- Closes the foot of a diffusion pump and boils 30 cc of silicone oil at about 240 °C. Vacuum above, air below. 1,000 a year.
- Heights are from its floor's underside.
- Barrel: stainless 304, bore 50 mm, foot seat 52.1 x 3 mm. Permanent joint, angle set from below.
- Heater: 200 W cartridge, 12.66 x 31.8 to 33.4 mm, lower end at -3.8 mm, changed without opening the vacuum. Low heat flux into the oil.
- Sleeve: bore 33 mm, 30 mm long, stands at 5.5 mm; oil enters beneath.
- Jet foot: ring 39/49.2 mm, at 3 mm; notches 8 x 6 mm opposite the foreline, 6 x 4 mm at the other quarters. Set in turned, it must stand over 2.75 mm high.
- Heater tray at -3 mm: two 3.4 mm holes 31 mm apart, in line with the foreline. Base plate at -12 mm: the same, across it.

The oil must take 200 W gently, so heating surface comes first. A plain 20 mm post has 20 cm² (π x 20 x 32.5 mm), or 10 W/cm². Eight 2 mm fins, 32.8 mm across, raise that to about 50 cm² and 4 W/cm².

Investment casting in stainless 304 gives floor, fins and bosses in one piece that welds to the barrel. A 1.8 mm bevel lets the weld go right through.

The blind 12.7 mm bore is 30 mm deep, 2 mm past the shortest cartridge, for its tolerance.

Four bosses rise 2.5 mm above the floor and carry the sleeve. Two also keep the tray's M3 holes, 6.5 mm deep, from breaking into the vacuum.

The key is 7.4 mm wide and 5.5 mm high. Only its bevelled top enters a 6 mm notch, so a turned jet stands at least 4.2 mm high. A pin hole under the key sets the angle for welding.

The part in CadQuery (millimetres):

```python
"""Boiler."""

from math import radians, tan
import cadquery as cq

BORE_R = 25
BODY_FOOT = 15
FLOOR_Z = 18
FLOOR_R = 26
TAP_DEPTH, DRILL_DEPTH = 5.5, 6.5  # blind M3
TAP_DRILL = {3: 2.5, 4: 3.3}
FLOOR_T, WELD_BEVEL, POST_R, POST_H, VANE_R, VANE_T, VANES = FLOOR_Z - BODY_FOOT, 1.8, 10, 35.5, 16.4, 2, 8
SLEEVE_R = 17
STUD_R, STUD_CIRCLE, STUD_H, STUD_DROP, LEG_DROP = 3.2, 15.5, 5.5, 3, 12
KEY_W, KEY_H, KEY_LEAD, KEY_R = 7.4, 5.5, 2, SLEEVE_R + 1  # higher than the jet can lift: the baffle won't close over a jet that is turned
CLOCK_D, CLOCK_DEPTH, CLOCK_Y = 3, 2.5, 21  # hole for the pin of the welding fixture, which sets the key opposite the foreline
HEATER_R = 6.35
HEATER_BORE = 30


def turned(outline):
    return cq.Workplane("XZ").polyline(outline).close().revolve(360, (0, 0, 0), (0, 1, 0))


def tapped(thread=TAP_DEPTH, depth=DRILL_DEPTH):
    """The room of a blind M3 hole, downward from z = 0."""
    core = TAP_DRILL[3] / 2
    return turned([(0, 0), (1.5, 0), (1.5, -thread), (core, -thread), (core, -depth), (0, -depth - core * tan(radians(20)))])


def boiler_casting():
    star = (
        cq.Sketch()
        .circle(POST_R)
        .parray(VANE_R / 2, 0, 360, VANES)
        .rect(VANE_R, VANE_T)
        .reset()
        .clean()
        .vertices()
        .fillet(0.9)
        .reset()
    )
    body = (
        cq.Workplane("XY")
        .circle(FLOOR_R)
        .extrude(FLOOR_T)
        .faces(">Z")
        .workplane()
        .placeSketch(star)
        .extrude(POST_H - FLOOR_T)
    )
    body = body.edges(
        cq.selectors.BoxSelector((-SLEEVE_R, -SLEEVE_R, FLOOR_T - 0.1), (SLEEVE_R, SLEEVE_R, FLOOR_T + 0.1), boundingbox=True)
    ).fillet(0.7)
    for angle, drop in ((0, LEG_DROP), (90, STUD_DROP)):
        studs = (
            cq.Workplane("XY", origin=(0, 0, -drop))
            .polarArray(STUD_CIRCLE, angle, 360, 2)
            .circle(STUD_R)
            .extrude(STUD_H + drop)
        )
        body = body.union(studs)
    body = body.edges(
        cq.selectors.BoxSelector((-20, -20, -0.1), (20, 20, 0.1), boundingbox=True)
    ).fillet(0.7)
    key = (  # keys the jet, so that the ejector faces the foreline
        cq.Workplane("XY", origin=(0, KEY_R, 0))
        .box(KEY_W, BORE_R - 1 - KEY_R, FLOOR_T + KEY_H, centered=(True, False, False))
        .edges("|Y and >Z")
        .chamfer(KEY_LEAD)
    )
    clock = cq.Workplane("XY").center(0, CLOCK_Y).circle(CLOCK_D / 2).extrude(CLOCK_DEPTH)
    return body.union(key).cut(clock)


part = boiler_casting().edges(cq.selectors.RadiusNthSelector(-1)).edges("<Z").chamfer(WELD_BEVEL)
part = part.cut(turned([(0, 0), (HEATER_R, 0), (HEATER_R, HEATER_BORE), (HEATER_R - 0.1, HEATER_BORE + 0.7),
                        (0, HEATER_BORE + 0.7 + (HEATER_R - 0.1) * tan(radians(20)))]))
tap = tapped().rotate((0, 0, 0), (1, 0, 0), 180)
for x, y, drop in (
    (STUD_CIRCLE, 0, LEG_DROP),
    (-STUD_CIRCLE, 0, LEG_DROP),
    (0, STUD_CIRCLE, STUD_DROP),
    (0, -STUD_CIRCLE, STUD_DROP),
):
    part = part.cut(tap.translate((x, y, -drop)))

result = part
```
